- This is the lower surface of a drone's right inner wing panel, 500 mm long.
- Datum: the straight trailing edge at the panel's root. Distances run outboard and forward.
- Chord 300 mm at the root and 245 mm at the outer end. The underside is 4.8% of chord deep at 32% from the nose; its last 62 mm are flat, at 3.5° to the chord.
- It meets an upper skin at nose and trailing edge.
- Ribs at 3, 120, 240, 360 and 497 mm outboard. The closed panel is clamped between cradles of its outside's shape, which take the push of the rising foam, and is filled with rigid foam.
- A boom hangs below at 360 mm outboard. Two 12 mm lugs enter at 220 and 74 mm forward, 3° off square, and a 24 × 14 mm plug enters at 126 mm.
- A locking screw, M4, is reached at 485 mm outboard, 200 mm forward.
- Air load 2.0 kPa; sun to 70 °C.
- 100 a year.

The foam decides the thickness. Unsupported, a 1 mm plastic skin between ribs 120 mm apart buckles at well under 1 MPa; on foam it only has to hold its shape and pass 2 kPa into the core. So 1 mm of ASA is enough, and it stands sunlight.

One side of an aerofoil opens toward the chord plane without undercuts, so it vacuum-forms on a single tool, which suits 100 a year. The skin stops 0.3 mm short of each panel end, so neighbouring panels meet on their ribs.

The openings are trimmed afterwards. Two 13 mm holes leave 0.5 mm round the boom's lugs and are drilled along the lugs' axes, 3° off square. A 30 mm hole passes the 24 × 14 mm plug, whose diagonal is under 28 mm. A 5 mm hole gives access to the locking screw.

CAD program (CadQuery, mm):

```python
"""Right inner bottom skin.

x runs outboard from the aircraft's middle, so the panel's root lies at x = 150; y runs aft from the trailing edge, so forward is negative; z runs up from the chord plane.
Only WING_TE and the boom's y and z are in the aircraft's axes: y aft from midway between its lift rotors, z up from the ground. in_wing converts them to the panel's.
"""

import math
import cadquery as cq

THICK_PLY = 6  # thickness of the rib at the panel's end
ROOT_X = 150
BREAK_X = 650
TIP_X = 1455
ROOT_CHORD, TIP_CHORD = 300, 156
WING_TE, INCIDENCE = (165, 303), 3
CREST, HEIGHT_UNDER = 0.32, 0.048  # shares of the chord
SKIN = 1
WEDGE, EDGE = 62, 0.8  # the last 62 of every section are flat; half thickness of the trailing edge
WEDGE_HALF, WEDGE_DROOP = 8, 4.5  # degrees
BREAK_LOCK_Y = -200
LOCK_REACH = 9
WIRING_HOLE = 30
BOOM_X = 510
BOOM_Z = 282.5
BOOM_BOLTS, BOOM_LEADS_Y, LUG_TOP = (-55, 91), 39, 25


def chord(x):
    return ROOT_CHORD + (TIP_CHORD - ROOT_CHORD) * (x - ROOT_X) / (TIP_X - ROOT_X)


FOIL_POINTS = {0: 0, 0.15: 2, 0.3: 4.5, 0.45: 8, 0.6: 12.5, 0.75: 18, 0.9: 25, 1.1: 37, 1.3: 53, 1.5: 69, 1.75: 89, 2: 109}  # t: run of the spline


def foil_side(length, wall=0):
    """The underside of an aerofoil as (y, z), wall inside the surface: a NACA four-digit nose, a fair curve, then the flat wedge."""
    high = length * HEIGHT_UNDER
    crest, slope = length * (CREST - 1), math.tan(math.radians(WEDGE_HALF - WEDGE_DROOP))

    def point(t):
        if t <= 1:
            s = 0.3 * t * t
            return cq.Vector(-length + length * CREST * t * t, high * (2.969 * 0.3 ** 0.5 * t - 1.26 * s - 3.516 * s ** 2 + 2.843 * s ** 3 - 1.015 * s ** 4))
        t, run = t - 1, -WEDGE - crest
        return cq.Vector(crest + run * t, high + (EDGE + WEDGE * slope - high) * t * t * (3 - 2 * t) + run * slope * t * t * (1 - t))

    points = []
    for t in FOIL_POINTS:
        along = (point(t + 0.0001) - point(t - 0.0001)).normalized()
        points.append(point(t) + cq.Vector(along.y, -along.x) * wall if t else cq.Vector(-length + wall, 0))
    edge = EDGE - wall * math.hypot(1, slope)
    return [(p.x, -p.y) for p in points] + [(min(0, edge / slope), -max(0, edge))]


def foil_wire(x):
    """The skin's outline in the plane at x, closed at the nose and at the trailing edge."""
    outer = [cq.Vector(x, y, z) for y, z in foil_side(chord(x))]
    inner = [cq.Vector(x, y, z) for y, z in foil_side(chord(x), SKIN)]
    runs = list(FOIL_POINTS.values())
    corners = [outer[-2], outer[-1], cq.Vector(x, 0, 0), inner[-1], inner[-2]]
    return cq.Wire.assembleEdges([
        cq.Edge.makeSpline(outer[:-1], parameters=runs),
        *[cq.Edge.makeLine(a, b) for a, b in zip(corners, corners[1:])],
        cq.Edge.makeSpline(inner[:-1], parameters=runs),
        cq.Edge.makeLine(inner[0], outer[0]),
    ])


TILT = math.radians(INCIDENCE)
WING = cq.Plane(origin=(0, *WING_TE), xDir=(1, 0, 0), normal=(0, math.sin(TILT), math.cos(TILT)))


def in_wing(x, y, z):
    return WING.toLocalCoords(cq.Vector(x, y, z))


BOLT_SEATS = [in_wing(BOOM_X, y, BOOM_Z + LUG_TOP) for y in BOOM_BOLTS]
PLUG_SEAT = in_wing(BOOM_X, BOOM_LEADS_Y, BOOM_Z + LUG_TOP)
END_GAP = 0.3  # a skin stops so far short of its panel's end


def bolt_plane(seat):
    """Level in the aircraft, at a seat in the wing."""
    return cq.Plane(origin=seat.toTuple(), xDir=(1, 0, 0), normal=(0, -math.sin(TILT), math.cos(TILT)))


INNER_SKIN_HOLES = [
    *[(bolt_plane(seat), 13) for seat in BOLT_SEATS],
    (cq.Plane.XY(origin=(BOOM_X, PLUG_SEAT.y, 0)), WIRING_HOLE),
    (cq.Plane.XY(origin=(BREAK_X - LOCK_REACH - THICK_PLY, BREAK_LOCK_Y, 0)), 5),
]

skin = cq.Workplane(obj=cq.Solid.makeLoft([foil_wire(x) for x in (ROOT_X + END_GAP, BREAK_X - END_GAP)], True))
for plane, d in INNER_SKIN_HOLES:
    skin = skin.cut(cq.Workplane(plane).circle(d / 2).extrude(40, both=True))

result = skin
```
